Takes the motor's turn and drives two discs in opposite orbits, in a robot-joint reducer. Heights are from the motor's mounting face.
- Motor shaft: 19 mm, h6 to k6, 35 mm long, 6 mm key; it slides in. The motor's pilot rises to 3 mm.
- Ball bearings, 30 mm bore, 7 mm wide: from 4 mm (slips on by hand) and from 28 mm (pressed on).
- Seal sleeve, 30.00 mm bore, pressed on from 11.2 to 15 mm.
- Washers, 0.3 mm thick, 30.3 mm bore, at 15 and 27.7 mm.
- Two rows of twenty 5 x 5 mm rollers run directly on the part, on 32.4 mm tracks centred at 18.8 and 24.2 mm. Throw 1.1 mm each, half a turn apart.
- Each row presses with 2,190 N, and 6,100 N in stops. Torque 4.2 N m, 12 N m in stops; 3,000 rpm.
- 1,200 a year.

Rollers run straight on this shaft, while its wall over the keyway is thin: 2 mm at the keyway's corners, under the grinding reliefs. I want a hard skin on a tough core, so it is 16MnCr5, turned, broached, case-hardened and ground. The two eccentrics are part of the shaft, each turned in off-centre jaws. They are 32.4 mm across and 5.9 mm long, with a 0.6 mm neck between them.

Three fits share the nominal 30 mm. The front journal is 30.01 mm for a press fit, the sleeve's seat 30.02 mm, and the rear journal 29.99 mm. The sleeve therefore slides over the rear journal before it grips, and the rear bearing slips on by hand.

The bore is 19.02 mm and the keyway 6.02 mm wide, so a k6 motor shaft still slides in. The keyway lies at right angles to the throws and runs the full 31 mm length, so the broach passes right through.

The part in CadQuery (millimetres):

```python
"""Input shaft, standing on its motor end: z = 0 lies 3.5 mm above the motor's mounting face."""

from math import hypot
import cadquery as cq

HEIGHT = 45.5
EDGE = 0.3
LEAD_IN = 0.5
MOUTH = 0.1
RELIEF_W, RELIEF_DEPTH = 0.8, 0.3  # grinding reliefs
THROW = 1.1  # of each eccentric
SPACER_T = 0.3
ECCENTRIC_D, ECCENTRIC_L, NECK_W = 32.4, 5.9, 0.6
CRANK_L = 2 * ECCENTRIC_L + NECK_W
SHAFT_D, SHAFT_L, SHAFT_MOUTH = 30, 31, 0.7
SHAFT_BORE = 19.02  # 19 G7, a sliding fit on h6 to k6
KEY_W, KEYWAY_R = 6.02, 12.3  # 6 H9
BEARING_W = 7
FRONT_JOURNAL_D = SHAFT_D + 0.01
REAR_JOURNAL_D = SHAFT_D - 0.01
WASHER_T = SPACER_T
SLEEVE_SEAT_D = SHAFT_D + 0.02
SHAFT_FLOAT = 0.2
MOTOR_PILOT_H = 3
MOTOR_PILOT_DEPTH = MOTOR_PILOT_H + 0.2  # the motor seats on its flange
BEARING_STOP = 0.8
RECESS_DEPTH = 10.5
BEARING_Z = (HEIGHT - RECESS_DEPTH - BEARING_W, MOTOR_PILOT_DEPTH + BEARING_STOP)  # front, rear
GEAR_Z = BEARING_Z[0] - WASHER_T - CRANK_L / 2  # middle of the cycloid stage
SHAFT_Z = MOTOR_PILOT_H + 0.5
INPUT_SEAL_Z = BEARING_Z[1] + BEARING_W
SEAL_SLEEVE_Z = INPUT_SEAL_Z + SHAFT_FLOAT
ECCENTRICS = (GEAR_Z - SHAFT_Z - CRANK_L / 2, GEAR_Z - SHAFT_Z + CRANK_L / 2)  # from, to along the shaft
SHAFT_SECTION = [
    (REAR_JOURNAL_D / 2, 0, LEAD_IN), (REAR_JOURNAL_D / 2, SEAL_SLEEVE_Z - SHAFT_Z),
    (SLEEVE_SEAT_D / 2, SEAL_SLEEVE_Z - SHAFT_Z), (SLEEVE_SEAT_D / 2, ECCENTRICS[0] - RELIEF_W),
    (SHAFT_D / 2 - RELIEF_DEPTH, ECCENTRICS[0] - RELIEF_W), (SHAFT_D / 2 - RELIEF_DEPTH, ECCENTRICS[1] + RELIEF_W),
    (FRONT_JOURNAL_D / 2, ECCENTRICS[1] + RELIEF_W), (FRONT_JOURNAL_D / 2, SHAFT_L, EDGE),
    (SHAFT_BORE / 2, SHAFT_L, SHAFT_MOUTH), (SHAFT_BORE / 2, 0, SHAFT_MOUTH)]
ECCENTRIC_SECTION = [  # from the middle of the neck outward
    (ECCENTRIC_D / 2, NECK_W / 2, MOUTH), (ECCENTRIC_D / 2, CRANK_L / 2, EDGE),
    (SHAFT_BORE / 2 + 2 * THROW, CRANK_L / 2), (SHAFT_BORE / 2 + 2 * THROW, NECK_W / 2)]


def chamfered(corners):
    """The points of a closed section, with its corners' chamfers cut."""
    points = []
    for k, (r, z, *size) in enumerate(corners):
        if not any(size):
            points.append((r, z))
            continue
        for r1, z1, *_ in (corners[k - 1], corners[(k + 1) % len(corners)]):
            part = size[0] / hypot(r1 - r, z1 - z)
            points.append((r + (r1 - r) * part, z + (z1 - z) * part))
    return points


def turned(corners):
    return cq.Workplane("XZ").polyline(chamfered(corners)).close().revolve(360, (0, 0), (0, 1))


eccentric, middle = turned(ECCENTRIC_SECTION), GEAR_Z - SHAFT_Z
keyway = cq.Workplane("XY").box(KEYWAY_R, KEY_W, SHAFT_L, centered=(False, True, False))
shaft = (
    turned(SHAFT_SECTION)
    .union(eccentric.translate((0, THROW, middle)))
    .union(eccentric.rotate((0, 0, 0), (1, 0, 0), 180).translate((0, -THROW, middle)))
    .cut(keyway)
)

result = shaft
```
